This cover closes the rear of a servo motor over its encoder and carries the feedback receptacle; 20,000 a year are needed, and the joint must keep out water jets and earth the cover. Measured from the motor's axis and the joint face, it mates with a 64.94 mm pilot 3 mm high, three M2.5 threads on an 86 mm circle at 30, 150 and 270 degrees, and a seat 93.5 mm round with a block 39.5 mm wide rising to 49.8 mm; a 1.5 mm gasket, 65.2 mm inside and 3.8 mm wide, follows that outline and works at 1.15 mm. Inside, the encoder fills 63.3 mm diameter for the first 6 mm and 52 mm up to 35.1 mm; the receptacle sits 50 mm above the axis and 24.7 mm behind the joint, with a 27 mm barrel and M3 screws on a 29.4 mm square, and the cover may reach 45 mm back.

A cup with a flat-topped block, ribs and a closed end is a die casting at 20,000 a year, here in A380. It is 45 mm long, with 3 mm at the end wall.

The gasket lies in a recess 1.15 mm deep. Round the cup, the bare rim outside it lands on the seat, so the rim sets the squeeze and carries the earth. A 65 mm bore centres the cover on the pilot.

The block is cast 0.9 mm over its finished height. Draft of 0.75 degrees takes 0.6 mm of that over the length, so milling to 50 mm still cleans the whole receptacle seat. The roof is 4 mm thick, too thin for M3 threads, so a ledge 9.5 mm deep runs under each pair of screws. The drilled holes end at least 2 mm short of the inside and can't leak. The barrel's hole is cored by one slide. Twenty-one ribs run along the cup.

CAD program (CadQuery, mm):

```python
"""Encoder cover."""

from math import cos, radians, sin, tan
import cadquery as cq

FRAME = 100
HALF = FRAME / 2
STOCK = 0.5
BLEND = 1
TAP_DRILL = {2: 1.6, 2.5: 2.05, 3: 2.5, 4: 3.3, 5: 4.2, 6: 5}
PITCH = {2: 0.4, 2.5: 0.45, 3: 0.5, 4: 0.7, 5: 0.8, 6: 1}
CLEARANCE = {2: 2.4, 2.5: 2.9, 3: 3.4, 4: 4.5, 5: 5.5}
SHORT_THREAD = 5.5
GASKET_GAP = 1.15
GASKET_W, GASKET_ROOM = 3.8, 2  # width of the cover's gasket, and room beside a gasket to spread in
FLANGE_T = 15
HOUSING_L = 127
SHIELD_Z = FLANGE_T + HOUSING_L
SEAT_T = 12
SEAT_D = 93.5
BLOCK_W = 39.5
COVER_PILOT_D = 65
COVER_PILOT_H = 3
LENGTH = 199
COVER_Z = SHIELD_Z + SEAT_T
COVER_L = LENGTH - COVER_Z
COVER_FLANGE_T, STEP_D, STEP_H, CUP_D, COVER_WALL = 3.6, 78, 8, 71.5, 3
RIBS, RIB_PITCH, RIB_W, RIB_H, COVER_DRAFT = 21, 13.6, 3.4, 2.2, 0.75
COVER_CIRCLE, COVER_ANGLES = 86, (30, 150, 270)
SIGNAL_Z, BLOCK_STOCK = 178.7, 0.9
ROOF_T, LEDGE_W, LEDGE_T = 4, 5, 9.5  # inside of the block
COVER_RECESS_D, COVER_RECESS_W = COVER_PILOT_D + 2 * (GASKET_W + GASKET_ROOM), BLOCK_W + 2 * GASKET_ROOM
SHELL_HOLES = 29.4
BARREL_HOLE = 28.5


def polar(radius, angle):
    return radius * cos(radians(angle)), radius * sin(radians(angle))


def slope(length, angle):
    return length * tan(radians(angle))


def outline(corners):
    """A polygon of (u, v) or (u, v, corner radius)."""
    sketch = cq.Sketch().face(cq.Wire.makePolygon([cq.Vector(c[0], c[1], 0) for c in corners], close=True))
    for u, v, radius in (c for c in corners if len(c) == 3):
        sketch = sketch.vertices(cq.NearestToPointSelector((u, v, 0))).fillet(radius).reset()
    return sketch


def turned(corners):
    """A section of (radius, z) revolved about the axis."""
    return cq.Workplane("XZ").placeSketch(outline(corners)).revolve(360, (0, 0, 0), (0, 1, 0))


def drafted(sketch, height, angle):
    """That sketch, raised from the stock below the joint with its sides leaning in."""
    return cq.Workplane("XY", origin=(0, 0, -STOCK)).placeSketch(sketch).extrude(height, taper=angle)


def inside_corners(casting):
    """Its sharp hollow edges."""
    solid = casting.val()

    def hollow(edge):
        faces = edge.ancestors(solid, "Face").Faces()
        if len(faces) != 2:
            return False
        point = edge.positionAt(0.5)
        a, b = [face.normalAt(point) for face in faces]
        # a small step out of one face and into the other stays in the metal only at a hollow edge
        return a.cross(b).Length > 0.3 and solid.isInside(point + (a - b) * 0.01)

    return casting.edges().filter(hollow)


def tap_depths(size, thread):
    """How deep a blind hole is drilled for a thread of that length."""
    return thread + 3 * PITCH[size]


def tapped_hole(size, thread):
    """A blind tapped hole that goes down from z = 0."""
    core, depth = TAP_DRILL[size] / 2, tap_depths(size, thread)
    return turned([(0, 0), (size / 2, 0), (size / 2, -thread), (core, -thread), (core, -depth),
                   (0, -depth - core / tan(radians(59)))])


def cover_top():
    """The seat of the encoder receptacle."""
    return cq.Plane(origin=(0, HALF, SIGNAL_Z - COVER_Z), xDir=(1, 0, 0), normal=(0, 1, 0))


def cover_room():
    """The inside of cup and block, with a ledge under each pair of screws."""
    side, roof, depth = BLOCK_W / 2 - COVER_WALL - 0.1, HALF - ROOF_T, COVER_L - COVER_WALL
    half = [(side, 0), (side, HALF - LEDGE_T, 1.5), (side - LEDGE_W, HALF - LEDGE_T, 1.5), (side - LEDGE_W, roof, 2.5)]
    mouth = COVER_PILOT_D / 2 - 0.3
    room = turned([(0, -STOCK), (mouth, -STOCK), (mouth - slope(depth, 1.5), depth), (0, depth)])
    return room.union(drafted(outline(half + [(-c[0], *c[1:]) for c in half[::-1]]), depth + STOCK, 1.5))


def cover_casting():
    rib_section = cq.Sketch().rect(2 * RIB_H, RIB_W).vertices().fillet(1.4).reset()
    rib = drafted(rib_section, COVER_L + STOCK, COVER_DRAFT).val()
    ribs = (
        cq.Workplane("XY")
        .polarArray(CUP_D / 2, 270 - RIB_PITCH * (RIBS - 1) / 2, RIB_PITCH, RIBS, fill=False)
        .eachpoint(lambda loc: rib.moved(loc), True)
    )
    width, top = BLOCK_W / 2, HALF + BLOCK_STOCK
    block_section = outline([(-width, 0), (width, 0), (width, top), (-width, top)])
    block = drafted(block_section, COVER_L + STOCK, COVER_DRAFT).faces(">Z").edges("<X or >X").fillet(1)
    flange = turned([(0, -STOCK), (SEAT_D / 2, -STOCK), (SEAT_D / 2 - 0.15, COVER_FLANGE_T, 1.2), (STEP_D / 2 + 0.15, COVER_FLANGE_T, 0.8),
                     (STEP_D / 2, STEP_H, 1.2), (0, STEP_H)])
    casting = (
        turned([(0, -STOCK), (CUP_D / 2, -STOCK), (CUP_D / 2 - slope(COVER_L + STOCK, COVER_DRAFT), COVER_L), (0, COVER_L)])
        .union(ribs)
        .union(block)
        .union(flange)
        .cut(cover_room())
    )
    return inside_corners(casting).fillet(BLEND).cut(cover_port())


def cover_port():
    """The cored hole that takes the receptacle's barrel."""
    return cq.Workplane(obj=cq.Solid.makeCone(
        BARREL_HOLE / 2 + 0.5, BARREL_HOLE / 2 - 0.1, 2 + LEDGE_T + 3,
        cq.Vector(0, HALF + 2, SIGNAL_Z - COVER_Z), cq.Vector(0, -1, 0),
    ))


cover = cover_casting().intersect(cq.Workplane("XY").box(FRAME, FRAME, FRAME, centered=(True, True, False)))

# the gasket's recess; the bare rim round it bears on the shield and earths the cover
recess = (
    cq.Workplane("XY")
    .circle(COVER_RECESS_D / 2)
    .extrude(GASKET_GAP)
    .union(cq.Workplane("XY").box(COVER_RECESS_W, FRAME, GASKET_GAP, centered=(True, False, False)))
)
r, depth = COVER_PILOT_D / 2, COVER_PILOT_H + 0.5
pilot = turned([(0, GASKET_GAP), (r + 0.3, GASKET_GAP), (r, GASKET_GAP + 0.3), (r, depth), (0, depth)])
cover = cover.cut(recess).cut(pilot)

screw_holes = (
    cq.Workplane("XY")
    .pushPoints([polar(COVER_CIRCLE / 2, angle) for angle in COVER_ANGLES])
    .circle(CLEARANCE[2.5] / 2)
    .extrude(COVER_L)
)
shell_hole = tapped_hole(3, SHORT_THREAD).val()
shell_holes = (
    cq.Workplane(cover_top())
    .rarray(SHELL_HOLES, SHELL_HOLES, 2, 2)
    .eachpoint(lambda loc: shell_hole.moved(loc), True)
)
cover = cover.cut(screw_holes).cut(shell_holes)

result = cover
```
